- Closes the top of an antenna housing and shields thin brass lobes from crashes.
- Datum: the rim where it meets the lower half, z = 0.
- Lower half: 34.2 mm outside; a lip, 31.7 mm across at its foot and 31.5 at its top, stands up to z = 1.5 inside the cap.
- Antenna: lobes reach 12.2 mm from the axis, up to z = 6.4; a bare wire end on the axis reaches z = 7. Nothing may touch them.
- The signal is 5.8 GHz, a wave of 52 mm in air, and has to pass with little loss.
- This is the craft's highest point, so it lands on it when it flips. Strong sun.
- Two-part mould preferred; 1,000 a year.

The wall is a compromise between crashes and signal. At 1.2 mm it is about a fortieth of the wave's length, thin enough to pass most of the signal, and the domed shape gives it stiffness. ASA is chosen because it bears sunlight.

The cap is 34.2 mm across, flush with the lower half, and 12.6 mm high. Its inside is 31.8 mm at the rim, which drops over the lip with 0.05 mm of play all round; glue closes the joint. The side leans inward and rolls into the crown, so a flipped craft slides off it. The top has a shallow dimple, 17.8 mm across at its edge and 0.9 mm deep. Even under it, 3.5 mm remains above the wire's end.

Inside and outside both narrow upward, so the part draws from a plain two-part mould without a slide. The mould parts at the rim and is gated there, which leaves the crown unmarked.

The model, in FreeCAD:

```python
"""Radome cap. Its rim, the brief's z = 0, lies at z = 92 here."""

import math

import FreeCAD as App
import Part
from FreeCAD import Vector

RADOME_D, RADOME_WALL, RADOME_SPLIT, RADOME_TOP = 34.2, 1.2, 92, 104.6
CROWN_D, CROWN_R, DIMPLE_D, DIMPLE = 28, 5, 17, 0.9


def rounded_polygon(corners):
    """A face through corners (x, z, radius)."""
    points = [Vector(x, 0, z) for x, z, r in corners]
    ends, arcs = [], []
    for i, (x, z, r) in enumerate(corners):
        p = points[i]
        if not r:
            ends.append((p, p))
            arcs.append(None)
            continue
        back = (points[i - 1] - p).normalize()
        ahead = (points[(i + 1) % len(points)] - p).normalize()
        half = back.getAngle(ahead) / 2
        length = r / math.tan(half)
        start, end = p + back * length, p + ahead * length
        middle = p + (back + ahead).normalize() * (r / math.sin(half) - r)
        ends.append((start, end))
        arcs.append(Part.Arc(start, middle, end).toShape())

    edges = []
    for i, arc in enumerate(arcs):
        if arc:
            edges.append(arc)
        edges.append(Part.LineSegment(ends[i][1], ends[(i + 1) % len(ends)][0]).toShape())
    return Part.Face(Part.Wire(edges))


def radome_cap_section(inset):
    """Half the cap's section, filled to the axis, at a depth under its skin."""
    r, top, dimple = RADOME_D / 2 - inset, RADOME_TOP - inset, DIMPLE_D / 2 + inset / 3
    return rounded_polygon([(0, RADOME_SPLIT, 0), (r, RADOME_SPLIT, 0), (r - 0.15, RADOME_SPLIT + 4 - inset / 6, 18 - inset), (CROWN_D / 2 - 0.7 * inset, top, CROWN_R - inset),
                            (dimple + 0.4, top, 0.6), (dimple - 0.8, top - DIMPLE, 0.6), (0, top - DIMPLE, 0)])


section = radome_cap_section(0).cut(radome_cap_section(RADOME_WALL)).Faces[0]
cap = section.revolve(Vector(0, 0, 0), Vector(0, 0, 1), 360)

result = cap
Part.show(result)
```
